A hardened, polished rod of 6.47 mm slides 10 mm in and out of a small actuator at up to 18 mm/s, and this part guides it at the front. It sits in an aluminium boss, in a 7.45 seat that is 5.9 deep from its rear mouth; a sealing ring at the bottom of the seat needs 0.8 of that depth. The boss's end face is a square 8.02 across inside its outer chamfer, and a 0.1 chamfer widens the seat's mouth to 7.65. Behind the mouth is a square way 8.5 across with R2 corners. There the rod's collar, 8.42 across its flats, must meet a stop 0.5 behind the mouth, with 150 N if the drive fails. The rod enters from the rear; 1,000 are needed a year.

Bronze runs well on hardened steel, so the bush is turned from phosphor bronze, bore and outside in one chucking to keep them concentric. The 6.5 bore gives the rod 0.03 of play.

The wall is only 0.455 thick, and a press fit would close it on the rod. The outside is therefore 7.41, loose by 0.04, and is bonded.

The front end stops 0.8 short of the seat's bottom and so closes the seal's groove. At the rear an 8.3 flange, 0.5 thick, rests on the boss and forms the stop. It bears on about 7.3 mm² of the boss's end, so 150 N makes some 20 MPa. A 0.3 chamfer at the rear of the bore leads the rod in.

The part in CadQuery (millimetres):

```python
"""Guide bush. Its origin is in the middle of its front end, and -Z points to the rear; the seat's mouth is at z = -5.1."""

import cadquery as cq

EDGE_BREAK, LEAD_IN = 0.1, 0.3
ROD_D = 6.5
BOSS_END = 6.5
LIP_L = 0.6
GLAND_L = 0.8
BUSH_D, BUSH_PLAY, BUSH_FLANGE_D, BUSH_FLANGE = 7.45, 0.04, 8.3, 0.5  # bonded: a press would close its thin wall on the rod
BUSH_Y = LIP_L + GLAND_L
BUSH_L = BOSS_END + BUSH_FLANGE - BUSH_Y


def turned(points):
    """The solid of a half section of (radius, z) points."""
    return cq.Workplane("XZ").polyline(points).close().revolve(360, (0, 0, 0), (0, 1, 0))


r, bore, neck = (BUSH_D - BUSH_PLAY) / 2, ROD_D / 2, BUSH_FLANGE - BUSH_L

result = turned([(bore, 0), (r - EDGE_BREAK, 0), (r, -LEAD_IN), (r, neck), (BUSH_FLANGE_D / 2, neck),
                 (BUSH_FLANGE_D / 2, -BUSH_L), (bore + LEAD_IN, -BUSH_L), (bore, LEAD_IN - BUSH_L)])
```
